Two of these soft faces meet round a warm sprue in a robot's gripper.

- Backing: a flat metal plate, 30 x 20 mm and 3 mm thick. From the plate's centre, four 3.8 mm holes lie at ±6.5 mm along and ±5.5 mm across. Each is counterbored 5.5 mm from behind, leaving a land of 1.4 mm.
- The plates stand 35 mm apart when open, and 25 mm must stay free between the faces.
- They swing shut, each about a pivot 36 mm along from its centre, until the far ends of the faces meet at about 14° a side.
- Grips round parts with up to 35 N: 8 to 18 mm thick if they lie along the plate, 12 to 18 mm if they lie across it.
- Parts are at up to 80 °C and may carry oil or mould release.
- The user changes it by hand. No glue, and no loose hardware.
- 3,000 a year, plus spares; one small mould can be paid for.

Oil and 80 °C suit hydrogenated nitrile rubber (HNBR), and moulding it lets the face and its fastenings be one piece.

The plates' spacing allows (35 − 25) / 2 = 5 mm of thickness, and the corners use all of it. Two shallow V valleys cross in the face, one along and one across, so a round part settles either way it lies. They leave 2.6 mm of rubber at the middle. Their floors have a 6 mm radius. On a part under 15 mm that lies across, the plates lean more than the valley's flanks slope: 14.3° against 11.8° at 12 mm. There friction must keep it from creeping toward the pivots, and as tan 2.5° = 0.044, a coefficient of 0.05 is enough.

Small round studs stand 0.2 mm proud of the valley flanks to bite through an oily film. They stop short of the diagonal ridges where the valleys meet.

Four plugs on the back hold the pad. Each 3.8 mm neck is 1.5 mm long, 0.1 mm more than the land, so the 4.6 mm head can spring out behind it. The heads taper to 2.5 mm to enter the holes. On their own they can't be relied on to go in by hand: when the 4.6 mm rim meets the hole, the tip is still 1 mm short of the plate's back, with nothing to pull, and a push through the soft face swells the plug. So each tip has a tail 2 mm thick and 10 mm long, which at that point stands 9 mm out behind the plate. It draws the wetted head through and is then cut off. The mould parts at the pad's back, and the soft heads strip out of the core.

The part in FreeCAD (millimetres):

```python
"""Pad."""

import FreeCAD as App
import Part
from FreeCAD import Vector
import math

PAD_L, PAD_W, PAD_T = 30, 20, 5
PAD_CORNER_R = 1
PAD_EDGE_R = 0.5
VALLEY_DEPTH = 2.5
VALLEY_L, VALLEY_W = 24, 18  # mouths of the two crossed V valleys
VALLEY_R, SHOULDER_R = 6, 12
STUD_R, STUD_H = 0.35, 0.2
STUD_PITCH, STUD_ROW_PITCH = 2, 1.5
STUD_MARGIN = 0.7  # bare strip each side of the diagonal ridges
PLUG_PITCH_L, PLUG_PITCH_W = 13, 11
PLUG_NECK_D, PLUG_NECK_L = 3.8, 1.5
PLUG_HEAD_D, PLUG_TIP_D, PLUG_HEAD_L = 4.6, 2.5, 2
PULL_TAIL_D, PULL_TAIL_L = 2, 10  # draws the head through its hole, then is cut off


def round_corners(corners):
    """Face of the polygon with the corners (point, radius), each rounded to its radius."""
    arcs = []
    for i, (point, radius) in enumerate(corners):
        if not radius:
            arcs.append((point, point, point))
            continue
        back = (corners[i - 1][0] - point).normalize()
        ahead = (corners[(i + 1) % len(corners)][0] - point).normalize()
        half = back.getAngle(ahead) / 2
        inward = (back + ahead).normalize()
        start = point + back * (radius / math.tan(half))
        middle = point + inward * (radius / math.sin(half) - radius)
        end = point + ahead * (radius / math.tan(half))
        arcs.append((start, middle, end))
    edges = []
    for i, (start, middle, end) in enumerate(arcs):
        if corners[i][1]:
            edges.append(Part.Arc(start, middle, end).toShape())
        edges.append(Part.LineSegment(end, arcs[(i + 1) % len(arcs)][0]).toShape())
    return Part.Face(Part.Wire(edges))


def stud_places():
    """Centres of the studs: rows on the flanks of both valleys, clear of the ridges between them."""
    ridge = VALLEY_W / VALLEY_L
    quarter = []
    for column in range(int(PAD_L / 2 / STUD_PITCH)):
        for row in range(int(VALLEY_W / 2 / STUD_ROW_PITCH)):
            x, y = (column + 1) * STUD_PITCH, (row + 0.5) * STUD_ROW_PITCH
            if y < x * ridge - STUD_MARGIN:
                quarter.append((x, y, 2 * y / VALLEY_W))
        for row in range(int(PAD_W / 2 / STUD_PITCH)):
            x, y = (column + 0.5) * STUD_PITCH, (row + 0.5) * STUD_PITCH
            if y > x * ridge + STUD_MARGIN:
                quarter.append((x, y, 2 * x / VALLEY_L))
    floor = PAD_T - VALLEY_DEPTH + STUD_H - STUD_R
    return [Vector(i * x, j * y, floor + rise * VALLEY_DEPTH) for x, y, rise in quarter for i in (1, -1) for j in (1, -1)]


floor = PAD_T - VALLEY_DEPTH
side = [
    (-PAD_L, 0, 0),
    (PAD_L, 0, 0),
    (PAD_L, PAD_T, 0),
    (VALLEY_L / 2, PAD_T, SHOULDER_R),
    (0, floor, VALLEY_R),
    (-VALLEY_L / 2, PAD_T, SHOULDER_R),
    (-PAD_L, PAD_T, 0),
]
valley = [(0, floor, VALLEY_R), (VALLEY_W, PAD_T + VALLEY_DEPTH, 0), (-VALLEY_W, PAD_T + VALLEY_DEPTH, 0)]

pad = Part.makeBox(PAD_L, PAD_W, 2 * PAD_T, Vector(-PAD_L / 2, -PAD_W / 2, 0))
uprights = [e for e in pad.Edges if e.BoundBox.ZLength > PAD_T]
pad = pad.makeFillet(PAD_CORNER_R, uprights)

# One valley across the pad and one along it
across = round_corners([(Vector(x, -PAD_W, z), radius) for x, z, radius in side])
pad = pad.common(across.extrude(Vector(0, 2 * PAD_W, 0)))
along = round_corners([(Vector(-PAD_L, y, z), radius) for y, z, radius in valley])
pad = pad.cut(along.extrude(Vector(2 * PAD_L, 0, 0)))
walls = [f for f in pad.Faces if f.BoundBox.ZMin < floor / 2 < f.BoundBox.ZMax]
rim = [e for f in walls for e in f.Edges if e.BoundBox.ZMin > floor / 2]
pad = pad.makeFillet(PAD_EDGE_R, rim)

# Grip studs
studs = [Part.makeSphere(STUD_R, place) for place in stud_places()]

plugs = []
for x in (-PLUG_PITCH_L / 2, PLUG_PITCH_L / 2):
    for y in (-PLUG_PITCH_W / 2, PLUG_PITCH_W / 2):
        # Barbed plugs
        neck_end = Vector(x, y, -PLUG_NECK_L)
        tip = Vector(x, y, -PLUG_NECK_L - PLUG_HEAD_L)
        plugs.append(Part.makeCylinder(PLUG_NECK_D / 2, PLUG_NECK_L, neck_end))
        plugs.append(Part.makeCone(PLUG_TIP_D / 2, PLUG_HEAD_D / 2, PLUG_HEAD_L, tip))

        # Pull tails on the plugs' tips
        plugs.append(Part.makeCylinder(PULL_TAIL_D / 2, PULL_TAIL_L, tip - Vector(0, 0, PULL_TAIL_L)))

result = pad.fuse(studs + plugs)
Part.show(result)
```
